A belly-landing quadcopter rests at the tail on two screw heads, and this part spaces them from the deck and shields the deck's rear edge.

Sizes are in mm from the midpoint between the tail screws, y to the rear.
- M3 screws at x = ±9.5, with heads 1.65 high, go up through the part and the deck into standoffs.
- At the nose, the ground lies 3.65 below the deck's underside. The craft should stand level.
- The deck's tail edge lies 1.9 behind the datum at the centre, and 5.2 behind it at two horns 8 either side.
- A window in the deck ends 2.5 ahead of the datum and should stay open.
- Loads are landings and sliding at 0.7 kg flying mass.
- 1,000 are needed each year.

To stand level, the part must fill 3.65 - 1.65 = 2 mm, so it is routed from 2 mm phenolic laminate, drilled and cut out in one set-up.

Only the two screws and the rear edge need it, so it is a short bar about 30 mm wide instead of a full plate. At the middle it narrows to roughly 4.8 mm, which keeps it clear of the deck's window. Behind, it copies the deck's two horns and stands 1.2 to 1.4 mm proud of them, so a tail-first landing wears this piece and not the deck. Two 3.2 mm holes take the screws, and the bar between them keeps the two feet as one part that cannot turn on its screws.

The part in CadQuery (millimetres):

```python
"""Rear lip. The midpoint between the tail screws is at y = 86, and the underside at z = 0."""

import cadquery as cq

LIP_T = 2
M3_CLEAR = 3.2
TAIL_POST = (9.5, 86)
REAR_LIP = [(6, 82, 1), (15, 82, 1), (14.2, 89.4, 2), (8, 93, 1.5), (4.4, 89.6, 1.5), (0, 89, 10)]
REAR_LIP_NOTCH = [(0, 84.4, 2), (4.6, 83, 1)]


def outline(corners, thickness):
    """A plate with rounded corners."""
    plate = cq.Workplane("XY").polyline([c[:2] for c in corners]).close().extrude(thickness)
    for x, y, r in corners:
        plate = plate.edges(cq.selectors.NearestToPointSelector((x, y, thickness / 2))).fillet(r)
    return plate


def flipped(corners):
    return [(-x, y, r) for x, y, r in corners]


def symmetric(half, thickness):
    return outline(half + flipped([c for c in reversed(half) if c[0]]), thickness)


def pair(at):
    return [(at[0], at[1]), (-at[0], at[1])]


lip = (
    symmetric(REAR_LIP_NOTCH + REAR_LIP, LIP_T)
    .faces(">Z")
    .workplane(origin=(0, 0, 0))
    .pushPoints(pair(TAIL_POST))
    .hole(M3_CLEAR)
)

result = lip
```
